This panel closes the lower front of a machine built into a cleanroom wall, where it is wiped down daily; 60 are needed a year. Measured from the machine's centre line and the floor, it fits between trims at x = ±550 mm and under a front sheet that ends at z = 701, stays above z = 30, and covers two rails at z = 113 to 173 and 635 to 695, whose faces lie 15 mm behind the front sheet's face. The rails carry M4 bosses 13.5 mm long at (±436, 143), (-422, 687) and, for the two brackets of a keyboard tray, at x = -4 and 484 with z = 648 and 662; 100 N on the tray's edge, 247 mm out, loads the brackets with 25 Nm.

The panel needs a flat, washable face and enough stiffness not to drum. I cut it by laser from 1.5 mm stainless 304 and fold it; no dedicated tool is needed.

- The face is 1096 x 656 mm. That leaves 2 mm at each side trim and 5 mm under the front sheet.
- Four flanges make it 15 mm deep. They stiffen the edges, and the side ones end on the rails, which brings the face flush with the sheet above.
- They don't stiffen the middle. Held at its edges, the bare face would have its lowest resonance near 11 Hz and drum when it is wiped or knocked. So after folding I stick a self-adhesive butyl damping sheet with aluminium facing, 900 x 400 mm and 2 mm thick, on the back of the face, midway between the rails. It covers half of the face and takes up the vibration, so that a knock gives only a dull thud. It adds about 1.2 kg and lies clear of rails and bosses.
- The flanges stop short of one another at the corners, so all four can be folded without clashing.
- Seven 4.5 mm holes match the bosses. The 13.5 mm bosses and the 1.5 mm sheet together fill the 15 mm depth.
- The tray's screws clamp the sheet between bracket and boss. The rail takes the 25 Nm, so the sheet can stay thin.

CAD program (FreeCAD, mm):

```python
"""Lower panel."""

import FreeCAD as App
import Part
from FreeCAD import Vector

T = 1.5  # all panel sheet; the inside bend radius is one thickness
CLEAR = {3: 3.4, 4: 4.5, 5: 5.5, 6: 6.6, 8: 9}
PANEL_DEPTH = 15
FRONT_X = 580
TRIM = 30
INNER_X = FRONT_X - TRIM
PANEL_X, FACE = INNER_X - 2, 5
LOWER_Z = (40, 696)
PANEL_RAIL_Z = (143, 665)
KEEPERS = [(x, PANEL_RAIL_Z[0]) for x in (-436, 436)]
TABS = [(-422, 687)]
TRAY_X = (-4, 484)
TRAY_Z = 678
CLEVIS_SCREW_Z = (-16, -30)
AXES = {"X": Vector(1, 0, 0), "Y": Vector(0, 1, 0), "Z": Vector(0, 0, 1)}


def block(axis, low, high, radius):
    """A box between two corners, its two front edges along axis rounded."""
    size = high - low
    box = Part.makeBox(size.x, size.y, size.z, low)
    bends = [
        e for e in box.Edges
        if abs(e.CenterOfMass.y - low.y) < 1e-4
        and abs(e.tangentAt(e.FirstParameter).dot(AXES[axis])) > 0.9
    ]
    return box.makeFillet(radius, bends)


def pan(x0, x1, z0, z1, face, edge):
    """An upright panel at y = face with four flanges that end at y = edge, relieved at the corners."""
    sides = block("Z", Vector(x0, face, z0 + 2 * T), Vector(x1, edge, z1 - 2 * T), 2 * T)
    sides = sides.cut(
        block("Z", Vector(x0 + T, face + T, z0 + 2 * T), Vector(x1 - T, edge, z1 - 2 * T), T)
    )
    ends = block("X", Vector(x0 + 2 * T, face, z0), Vector(x1 - 2 * T, edge, z1), 2 * T)
    ends = ends.cut(
        block("X", Vector(x0 + 2 * T, face + T, z0 + T), Vector(x1 - 2 * T, edge, z1 - T), T)
    )
    return sides.fuse(ends).removeSplitter()


CLEVIS_SCREWS = [(x, TRAY_Z + z) for x in TRAY_X for z in CLEVIS_SCREW_Z]

# Not drawn: the damping sheet, 900 x 400 x 2, stuck on the back of the face at x = -450 to 450, z = 204 to 604
part = pan(-PANEL_X, PANEL_X, *LOWER_Z, FACE, FACE + PANEL_DEPTH)
holes = [
    Part.makeCylinder(CLEAR[4] / 2, T, Vector(x, FACE, z), AXES["Y"])
    for x, z in KEEPERS + TABS + CLEVIS_SCREWS
]
result = part.cut(holes)
Part.show(result)
```
